A hydraulic rod closes each tine of a scrap grapple by pushing on a pin through the tine's hollow spine.

- Spine: two stainless sides, each 1.5 mm thick, 9.5 mm over their outer faces, with reamed 4 mm holes in line.
- Rod eye: nickel silver, 6 mm wide, in the middle, with a reamed 4 mm hole.
- Keeper: a flat plate, 1 mm thick with a 3.5 mm hole, is screwed to the outside of one side. Through it the pin must be held endways and kept from turning in the spine.
- The far end should stand out as little as possible; other parts move past it.
- 201 N at most, while the eye turns through about 76°.
- The pin goes in, and comes out for repair, from the keeper's side.

With a keeper on one side, the pin needs no head, groove or clip on the other. It is a plain stainless 304 pin with a small spigot, turned in one holding.

The shank measures 3.95 mm, for 0.05 mm of play in the reamed holes. Double shear at 201 N is only 8 MPa. The pin stays still in the spine and the nickel silver eye turns on it, so the sliding pair is of unlike metals.

The spigot is 3.4 mm across and 1 mm long. It fills the keeper's hole, while the shoulder behind it sets the keeper square; the two are then welded into one piece, flush outside. That stops the pin from sliding and from turning.

From the shoulder the shank is 9.8 mm long. It crosses the 9.5 mm spine, and only its 0.3 mm lead-in chamfer stands out at the far side.

The model, in CadQuery:

```python
"""Rod pin."""

import cadquery as cq

RUN = 0.05  # off a shaft that runs in a reamed hole
EDGE = 0.3  # lead-in chamfers
ROD_PIN = 4
ROD_PIN_SPIGOT = 3.4
SPINE_W = 9.5
KEEPER_T = 1

result = (
    cq.Workplane("XY")
    .circle((ROD_PIN - RUN) / 2)
    .extrude(SPINE_W + EDGE)
    .faces(">Z")
    .edges()
    .chamfer(EDGE)
    .union(cq.Workplane("XY").circle(ROD_PIN_SPIGOT / 2).extrude(-KEEPER_T))
)
```
